A bright line is wanted where a robot's black top deck meets its coloured body covers. It carries no load, but guests look straight down on it, and dealers wipe it daily.

The joint lies in a plane tilted 9°. Measure in that plane, from its centre, across the robot first and then along it. The deck's flat brim lies 2 mm above the plane; its outer edge is an ellipse with half axes 127.2 and 128.8. Six pips hang from the brim on an ellipse of 123.2 and 124.8, tapering from 1.25 mm radius at the brim to 0.8; use them to centre the part. The white side covers stand just outside, about 130 mm from the centre across the robot, and their top edges finish about 0.3 mm below the brim's underside. The painted covers end 1.3 to 1.8 mm below the plane at their nearest. 300 a year.

The space between plane and brim is 2 mm, so I take 2 mm sheet; its top then stands about 0.3 mm above the white covers. Aluminium 5052-H32 polishes well and doesn't rust under a damp cloth. Since the joint is flat, though tilted, the ring needs no bending. One laser cut makes the blank. The cut leaves sharp edges, and the two outer ones lie bare under the dealer's cloth and fingers, so they get a 0.3 mm chamfer before the ring is polished. The inner ones are hidden under the brim and are only deburred, which keeps the fit on the pips.

A cone of round plan cut by a tilted plane is longer than it is wide, so the ring is an ellipse: half axes 129 and 130.6. It shows 1.8 mm beyond the deck's brim all round, and across the robot it stays about 1 mm off the white covers.

The band is 4.4 mm wide. Its inner edge, at 124.6 across the robot, passes just outside the pips, with about 0.15 mm to spare, so they centre it. That leaves some 2.6 mm of ring hidden under the brim, as a seat for fixing.

The model, in CadQuery:

```python
"""Trim ring."""

import math
import cadquery as cq

FOOT_R, FOOT_Z, CONE = 200, 35, 5.3
RIM_Z, RIM_SLOPE = 793, 9
RIM_GAP = 1
TRIM_T = 2
TRIM_W = 4.4
TRIM_EDGE = 0.3  # chamfer on the outer edges, which are wiped daily


def cos(degrees):
    return math.cos(math.radians(degrees))


def tan(degrees):
    return math.tan(math.radians(degrees))


def cone_r(z):
    return FOOT_R - (z - FOOT_Z) * tan(CONE)


RIM_R = round(cone_r(RIM_Z)) - RIM_GAP
TRIM_INSIDE = (RIM_R - TRIM_W, RIM_R / cos(RIM_SLOPE) - TRIM_W)

ring = (
    cq.Workplane("XY")
    .ellipse(RIM_R, RIM_R / cos(RIM_SLOPE))
    .ellipse(*TRIM_INSIDE)
    .extrude(TRIM_T)
)
# the two outer edges, before polishing
ring = ring.edges().sort(lambda e: e.Length())[-2:].chamfer(TRIM_EDGE)

result = ring
```
